First gear of a small servo's train, straight on the motor. Take the motor's mounting face as datum, heights along its shaft. The shaft is hardened, 1.5 mm thick, and knurled to 1.59 over the crests from 1.8 to 3.2 up, where it ends. The motor's front boss reaches 1.6 up. A fixed bridge passes overhead at 3.6, and the hole round the shaft is 6.2 mm across. The mating wheel is aluminium with 48 teeth, module 0.3, 20° pressure angle and a shift of −0.4; its axis is 8.55 mm away and its teeth lie from 2.0 to 3.0 up. The motor gives 10 mN m at stall and runs at up to 27,800 rpm, in grease, reversing all the time. We need 50,000 a year.

The centre distance leaves 9 teeth: 2 × 8.55 / 0.3 − 48. So few teeth would be badly undercut, so they are shifted by +0.4, matching the wheel. The tip comes to 3.54 mm and the root to 2.19, which leaves 0.34 mm of metal over the shaft.

The tooth load is small, 10 mN m / 1.35 mm = 7.4 N, so free-cutting brass will do. It turns and hobs quickly, and it is soft enough for the hard knurl to bite into when the pinion is pressed on. That carries the torque without a key, for which there is no wall.

I make it 1.4 mm long, the full length of the knurl. It then overlaps the 1 mm wheel by 0.2 mm on each side, so end play never takes away face width, and it stays 0.2 mm off the boss and 0.4 off the bridge. The bore is countersunk at the motor's end, to start it on the shaft.

CAD program (build123d, mm):

```python
"""Motor pinion. Its z = 0 is the end under the bridge, 3.2 up from the motor's face, and z runs towards the motor."""

from collections import namedtuple
from math import acos, cos, degrees, radians, sin, tan
from build123d import *

Mesh = namedtuple("Mesh", "module pinion wheel centres shift topping backlash")
Gear = namedtuple("Gear", "module teeth shift topping backlash")
PRESSURE_ANGLE = 20
MESH_1 = Mesh(0.3, 9, 48, 8.55, 0.4, 0, 0.025)


def involute(angle):
    return tan(angle) - angle


def pinion_of(mesh):
    return Gear(mesh.module, mesh.pinion, mesh.shift, mesh.topping, mesh.backlash)


def tip_d(gear):
    return gear.module * (gear.teeth + 2 * (gear.shift + 1 - gear.topping))


def root_d(gear):
    return gear.module * (gear.teeth + 2 * (gear.shift - 1.25))


EDGE = 0.1
MOTOR_PINION_L = 1.4
MOTOR_SHAFT_D = 1.5
LOW = (Align.CENTER, Align.CENTER, Align.MIN)


def polar(radius, angle):
    return radius * cos(radians(angle)), radius * sin(radians(angle))


def half_tooth(gear, radius):
    """Half the angle that an involute tooth takes up at this radius."""
    pressure = radians(PRESSURE_ANGLE)
    roll = acos(min(1, gear.module * gear.teeth / 2 * cos(pressure) / radius))
    at_pitch = (2 * gear.shift * tan(pressure) - gear.backlash / gear.module) / gear.teeth
    return 90 / gear.teeth + degrees(at_pitch + involute(pressure) - involute(roll))


def tooth_gaps(gear):
    """All that the hob takes from round a gear; the first tooth points along +x."""
    module, teeth = gear.module, gear.teeth
    root, tip = root_d(gear) / 2, tip_d(gear) / 2 + module / 20
    start = max(root, module * teeth / 2 * cos(radians(PRESSURE_ANGLE)))
    radii = [start + (tip - start) * (k / 4) ** 1.5 for k in range(5)]
    foot, land = half_tooth(gear, root), half_tooth(gear, tip)
    with BuildLine() as tooth:
        for side in (-1, 1):
            Spline(*[polar(r, side * half_tooth(gear, r)) for r in radii])
            if start > root:
                Line(polar(root, side * foot), polar(start, side * foot))
        Line(polar(tip, -land), polar(tip, land))
        ThreePointArc(polar(root, foot), polar(root, 180 / teeth), polar(root, 360 / teeth - foot))
    outline = Wire([edge.rotate(Axis.Z, 360 * k / teeth) for k in range(teeth) for edge in tooth.edges()])
    return Face(Wire.make_circle(tip + module), [outline])


gear, bore = pinion_of(MESH_1), MOTOR_SHAFT_D
with BuildPart() as pinion:
    Cylinder(tip_d(gear) / 2, MOTOR_PINION_L, align=LOW)
    chamfer(pinion.edges().filter_by(GeomType.CIRCLE), EDGE)
    with Locations((0, 0, MOTOR_PINION_L)):
        CounterSinkHole(bore / 2, bore / 2 + EDGE, MOTOR_PINION_L, 90)
    extrude(tooth_gaps(gear), amount=MOTOR_PINION_L, dir=(0, 0, 1), mode=Mode.SUBTRACT)

result = pinion.part
```
